On a folding golf trolley the nose swings on this part, which also slides 6 mm along its axis to release the fold's lock. Measured from the trolley's middle, it passes an 8.2 mm bore in the chassis's hinge block, out to 40.7 mm each side, and 8.2 mm holes in the nose's cheeks, out to 46.5 mm on the left and to 44.5 mm on the right. A cap with an M5 insert, 7 mm deep, goes on each end; the inserts' faces lie 53.5 mm to the left and 59.5 mm to the right. On the right a coil spring, 10.6 mm outside, stands on a seat at 44.5 mm and must be held at 57.5 mm. It pushes with 8 N, and 21 N when the lock is pressed. The spring must stay captive with the right cap off. Kerbs put up to 3 kN across the part, shared by both cheeks. It sees rain and mud. Yearly need: 8,000.

One bar does three jobs here: pivot, pull rod and spring holder. At 7.97 mm across it has 0.23 mm of play in the 8.2 mm holes, enough to slide with some dirt in them. Each cheek passes on 1.5 kN, which over 50 mm² is 30 MPa of shear, so strength does not settle the size. Stainless 303 resists the wet and turns well.

The shoulders are 113 mm apart, where the inserts' faces lie. Beyond each is an M5 stud 6.5 mm long, just short of the insert's 7 mm. A 3.8 mm relief behind the thread lets the cap screw up to the shoulder.

A groove 6 mm across and 0.8 mm wide, 2 mm inside the right shoulder, takes a standard E-clip of 12 mm. The clip covers the spring's end and keeps spring and pin in place without the cap. The bar is turned at both ends, then ground centreless for the sliding fit.

CAD program (build123d, mm):

```python
"""Nose pin."""

import math
from build123d import *

SLIP_FIT = 0.03
CAP_SEAT_Y = 46.5
CAP_BOSS_Z = 7
CAP_STUD = 6.5
LOCK_STROKE = 6
NOSE_PIN_ENDS = (-CAP_SEAT_Y - LOCK_STROKE - CAP_BOSS_Z, CAP_SEAT_Y + CAP_BOSS_Z)
NOSE_CLIP = (6, 12, 0.7)
NOSE_CLIP_BACK = 2
PIN_D = 8 - SLIP_FIT
CUT = Mode.SUBTRACT


def oblong(x0, x1, y0, y1, radius=0):
    return [(x0, y0, radius), (x1, y0, radius), (x1, y1, radius), (x0, y1, radius)]


def outline(corners, inset=0, z=0):
    """A closed wire through corners (x, y) or (x, y, radius), moved inward by inset."""
    points = [Vector(c[0], c[1], z) for c in corners]
    count = len(points)
    hand = math.copysign(1, sum(a.X * b.Y - b.X * a.Y for a, b in zip(points, points[1:] + points[:1])))
    rounds = []
    for k, corner in enumerate(corners):
        come, go = (points[k] - points[k - 1]).normalized(), (points[(k + 1) % count] - points[k]).normalized()
        turn = math.atan2(come.cross(go).Z, come.dot(go))
        inward = Vector(-come.Y - go.Y, come.X + go.X).normalized() * hand
        tip = points[k] + inward * (inset / math.cos(turn / 2))
        if len(corner) > 2 and corner[2]:
            radius = max(corner[2] - inset * math.copysign(1, turn * hand), 0.3)
            back = radius * abs(math.tan(turn / 2))
            rounds.append((tip - come * back, tip + (go - come).normalized() * (radius / math.cos(turn / 2) - radius), tip + go * back))
        else:
            rounds.append((tip,))
    edges = []
    for here, there in zip(rounds, rounds[1:] + rounds[:1]):
        edges += [Edge.make_three_point_arc(*here)] if len(here) == 3 else []
        edges.append(Edge.make_line(here[-1], there[0]))
    return Wire(edges)


def turned(profile):
    """Corners (r, z) or (r, z, radius) revolved about Z."""
    return Solid.revolve(Plane.XZ * Face(outline(profile)), 360, Axis.Z)


class Turned(BasePartObject):
    def __init__(self, profile, mode=Mode.ADD):
        super().__init__(turned(profile), mode=mode)


def nose_pin_profile(end):
    """Corners (r, z) of one end of the nose pin, from the tip of its M5 stud; end: the shoulder's z."""
    out, r = math.copysign(1, end), PIN_D / 2
    return [(r, end + out * z) for r, z in ((2, CAP_STUD), (2.5, CAP_STUD - 0.5), (2.5, 1.5), (1.9, 1.5), (1.9, 0), (r - 0.4, 0), (r, -0.4))]


right, left = (nose_pin_profile(end) for end in NOSE_PIN_ENDS)
with BuildPart() as pin:
    Turned([(0, right[0][1]), *right, *reversed(left), (0, left[0][1])])
    groove = NOSE_PIN_ENDS[0] + NOSE_CLIP_BACK
    Turned(oblong(NOSE_CLIP[0] / 2, PIN_D, groove - NOSE_CLIP[2] - 0.1, groove), mode=CUT)

result = pin.part
```
